The toe wheels push a 0.3 kg toy robot over hard floors. Design the wheel; its tyre is a bought rubber O-ring, 11 inside and 1.5 thick.

Datum: the wheel's middle, on its axle.
- The floor is 7.5 below.
- Axle: hardened steel, 2.5 mm, with a knurl 0.05 proud. It ends 2.8 to the outer side.
- On the inner side a fixed strut stands 3.1 away.
- The sole's window round the wheel is 6.1 wide and 15.8 long.

If a child leans on the toy and it tips onto two wheels, each takes 25 N. The drive's clutch limits the torque to 43 mN m. The tyre must not roll off when the toy turns on the spot. Quantity: 200,000 a year.

The axle's height fixes the diameter over the tyre at 15. With a 1.5 cord the groove's floor is 12 across, so the 11 ring is stretched by 9 % and grips. The stretch thins the cord to 1.45, so the wheel measures 14.9 over the tyre and the axle sits 0.05 low, which does no harm. The groove is 1.1 deep, which leaves 0.35 of rubber proud of the rim and holds the ring against side forces in a turn.

I mould the wheel in acetal, tough enough to be pressed over a knurl. The bore is 2.48, and the hub is 5.6 long, the most that fits: it ends flush with the axle and leaves 0.3 to the strut. The rim is 5.4 wide, so the hub would touch first.

Between hub and rim a web of 1.6 keeps the sections thin, so the rim cools evenly and stays round. Two slides form the groove, since it cannot draw along the axle. The gate is on the web, away from the bore, the hub's faces and the tyre's seat.

CAD program (build123d, mm):

```python
"""Drive wheel."""

from build123d import *

CORD = 1.5  # the tyre's thickness
WHEEL_D = 15
WHEEL_W = 5.6
WHEEL_WEB = 1.6
AXLE_D = 2.5
TIGHT = 0.02


def wheel(rim, shaft):
    """A dished wheel about z, pressed on that shaft, with that half profile of its rim from the web out."""
    r = (shaft - TIGHT) / 2
    half = [(r, WHEEL_W / 2 - 0.2), (r + 0.2, WHEEL_W / 2), (r + 1.2, WHEEL_W / 2), (r + 1.3, WHEEL_WEB / 2), (4.7, WHEEL_WEB / 2), *rim]
    with BuildPart() as part:
        with BuildSketch(Plane.XZ):
            Polygon(*half, *((r, -z) for r, z in half[::-1]), align=None)
        revolve(axis=Axis.Z)
    return part.part


r, w = WHEEL_D / 2, WHEEL_W / 2

result = wheel([(4.9, w - 0.1), (r - 0.8, w - 0.1), (r - 0.45, w - 0.45), (r - 0.4, 0.85), (r - CORD, 0.8)], AXLE_D)
```
